A welding transformer's flat windings surround the centre leg of a steel core. The former keeps the two apart.

- The windings' opening is 52.8 mm high and 243 mm long, with 2.5 mm corner radii. The windings are 67.4 mm deep. The insulating sheets between them stand 0.4 mm into the opening above, below and at its front end.
- The core leg is 48 mm high, up to 49.6 as delivered, and 224 mm long. It starts 4.5 mm behind the opening's front end and is pushed in from both sides.
- Live copper links cross the opening 235 mm behind its front end; stay at least 2 mm clear.
- The windings work at 480 V and about 110 °C.
- Tape is later wound round the windings above and below, taking in the former's upper and lower walls. It is 0.4 mm thick and goes on before the core.
- Everything is potted in epoxy afterwards.
- 150 a year.

This is an insulating sleeve with about 1.6 mm a side between winding and thickest core, so it has to be thin. I use 0.5 mm PET film faced with aramid, cut flat and folded hot over a form. It is class F, good for 155 °C.

Outside it is 51.8 mm high, 0.5 mm clear of the windings above and below, and 0.1 mm clear of the sheets between them. Inside that leaves 50.8 mm, and 50.0 mm once the tape is on, so even a core at its upper limit slides in with 0.2 mm a side. The length is 232 mm: 0.5 mm behind the opening's front end, and 2.5 mm short of the links. The corners have 2 mm radii to follow the windings. The sleeve is as deep as the windings, 67.4 mm.

The film meets in a 0.2 mm open seam in the lower wall. It needs no joint there, because the tape round the lower windings covers it.

The model, in build123d:

```python
"""Coil former. Lines the windings' opening round the core's centre leg; the tape round the lower windings covers its seam.

x runs rearward along the opening, y up and z through the windings' depth. The origin is the middle of one open side,
116.5 mm behind the opening's front end.
"""

from build123d import *

CASE_W, CASE_H, CASE_R = 127, 171, 16
SEAM_GAP = 0.2
CORE_L = 224
WRAP_OVER = 2
FORMER_T = 0.5
FORMER_PLAY = 0.5
LEG_L = CORE_L + 2 * WRAP_OVER
WIRE_W = 10
TAPE_T = 0.05
COIL_W = WIRE_W + 2 * TAPE_T
COIL_IN = 26.4
COIL_R = 2.5
FORMER_H, FORMER_R = 2 * (COIL_IN - FORMER_PLAY), COIL_R - FORMER_PLAY
BARRIER_T = 0.5
STACK_PLAY = 0.25  # on each side of the two middle coils, which go in between the brazed turns; the resin fills it
TURN_T = 9
LID_T = 3
TURN_GAP = 2 * (COIL_W + BARRIER_T + STACK_PLAY) + BARRIER_T
OUTER_COIL_Y = TURN_GAP / 2 + TURN_T + LID_T + BARRIER_T + COIL_W / 2
STACK_W = 2 * OUTER_COIL_Y + COIL_W


def rounded(inset=0.0, w=CASE_W, h=CASE_H, r=CASE_R):
    """The transformer's rounded section, made smaller all round by inset."""
    with BuildSketch(mode=Mode.PRIVATE) as sketch:
        RectangleRounded(w - 2 * inset, h - 2 * inset, r - inset)
    return sketch.sketch


w = LEG_L + 2 * FORMER_R
h = FORMER_H
r = FORMER_R
t = FORMER_T
length = STACK_W

with BuildPart() as sheet:
    with BuildSketch():
        add(rounded(0, w, h, r))
        add(rounded(t, w, h, r), mode=Mode.SUBTRACT)
        with Locations((0, -h / 2)):
            Rectangle(SEAM_GAP, 4 * t, mode=Mode.SUBTRACT)
    extrude(amount=length)

result = sheet.part
```
